The crank turns a servo's motion into a push on the patient's fingers. Origin on the servo axis, which is y; x points along the crank.

- Drive side: a T-shaped coupling, entering from −y. Neck 6.5 high from x 13, head 12.5 high from x 16 to 18.5; it lies from y −5 to 3.2. It has an M2 thread at x 15.7, facing +y. The joint must have no play.
- Output: a 4 mm square steel key along y at x 27, turned 31° from x toward −z. Two finger links sit on it, with their inner faces at y ±5.
- End of travel: two stops expect a 4 mm round at x 16, z −5.5. One is a fixed lug between y 7.5 and 13 and takes 65 N. The other is the flat tip of an adjustable M3 set screw centred at y 11; it leans 20° from the round's path, so it takes 69 N.

The servo's nose fills a 10 mm radius round the axis. Drive torque is 1.1 N m; the key passes 0.83 N m. Yearly need: 30.

Play at the coupling would be magnified at the fingers, so the T-slot is cut 0.05 mm larger than the tee on every face and filled with epoxy. A wall of 1.8 mm closes its far side, and a screw through that wall locks the tee.

The body is 10 mm wide, to fill the space between the links, and 17 mm high, which leaves 2.2 mm of metal above and below the slot. It begins at x 13.5, clear of the servo's nose, and tapers to an 8 mm boss round the key. The key's hole is broached 4.1 mm square, again with room for epoxy.

The stop peg is in one piece with the crank, 4 mm across and 8 mm long. With the set screw's 69 N at 6 mm from the face it bends with 414 / 6.3 = 66 MPa, easy for 6061-T6. Milling takes two set-ups: slot and outline first, then the side with the peg.

The model, in CadQuery:

```python
"""Crank."""

import cadquery as cq

CRANK, CRANK_SLOPE = 27, 29
FINGER_LINK_SLOPE = -2
EDGE = 0.3  # lead-ins and broken edges
BLADE_W = 6.5
CRANK_W, NECK_FROM, HEAD_FROM, HEAD_TO, HEAD_H, TONGUE_R, HEAD_R = 10, 13, 16, 18.5, 12.5, 1.6, 1.1  # the tee's corners are round
CRANK_FROM, CRANK_TO, CRANK_H, CRANK_WALL, BOSS_D, BOSS_BLEND = 13.5, 21, 17, 1.8, 8, 2.5
GLUE_LINE = 0.05  # epoxy fills it, on each face of the tee and of the key
LOCK_X = 15.7
LOCK_HOLE = 2.3
PEG_AT, PEG_D, PEG_L = (16, 0, -5.5), 4, 8  # on the crank's far side, between its two stops
KEY = 4


def tee_section(play, depth):
    """Neck and head of the tongue, seen along the servo's axis."""
    neck, head = BLADE_W / 2 + play, HEAD_H / 2 + play
    half = [(NECK_FROM, neck), (HEAD_FROM - play, neck), (HEAD_FROM - play, head), (HEAD_TO + play, head)]
    return (
        cq.Workplane("XZ", origin=(0, -CRANK_W / 2, 0))
        .polyline([(x, -z) for x, z in half] + half[::-1])
        .close()
        .extrude(-depth)
        .edges("|Y")
        .filter(lambda e: e.Center().x > NECK_FROM + 1 and abs(e.Center().z) < neck + 0.1)
        .fillet(TONGUE_R - play)
        .edges("|Y")
        .filter(lambda e: abs(e.Center().z) > head - 0.1)
        .fillet(HEAD_R + play)
    )


KEY_HOLE, KEY_TURN = KEY + 2 * GLUE_LINE, FINGER_LINK_SLOPE - CRANK_SLOPE
KEY_MOUTH = KEY_HOLE + 2 * EDGE

half = [(CRANK_FROM, CRANK_H / 2), (CRANK_TO, CRANK_H / 2), (CRANK, BOSS_D / 3)]
boss = cq.Workplane("XZ").center(CRANK, 0).circle(BOSS_D / 2).extrude(CRANK_W / 2, both=True)
peg = cq.Workplane("XZ", origin=PEG_AT).workplane(offset=-CRANK_W / 2).circle(PEG_D / 2).extrude(-PEG_L)
key_hole = (
    cq.Workplane("XZ", origin=(CRANK, -CRANK_W / 2, 0))
    .transformed(rotate=(0, 0, KEY_TURN))
    .rect(KEY_HOLE, KEY_HOLE)
    .extrude(-CRANK_W)
)

crank = (
    cq.Workplane("XZ")
    .polyline([(x, -z) for x, z in half] + half[::-1])
    .close()
    .extrude(CRANK_W / 2, both=True)
    .edges("|Y")
    .filter(lambda e: abs(e.Center().x - CRANK_TO) < 1)
    .fillet(5)
    .edges("|Y and <X")
    .fillet(2.5)
    .union(boss)
    .edges("|Y")
    .filter(lambda e: CRANK - BOSS_D / 3 < e.Center().x < CRANK)
    .fillet(BOSS_BLEND)
    .union(peg)
    .cut(tee_section(GLUE_LINE, CRANK_W - CRANK_WALL))
    .copyWorkplane(cq.Workplane("XZ", origin=(LOCK_X, -CRANK_W / 2, 0)))
    .hole(LOCK_HOLE, CRANK_W)
    .copyWorkplane(cq.Workplane("XZ", origin=(CRANK, -CRANK_W / 2, 0)))
    .cskHole(KEY, KEY_MOUTH, 90, CRANK_W)
    .cut(key_hole)
)

result = crank
```
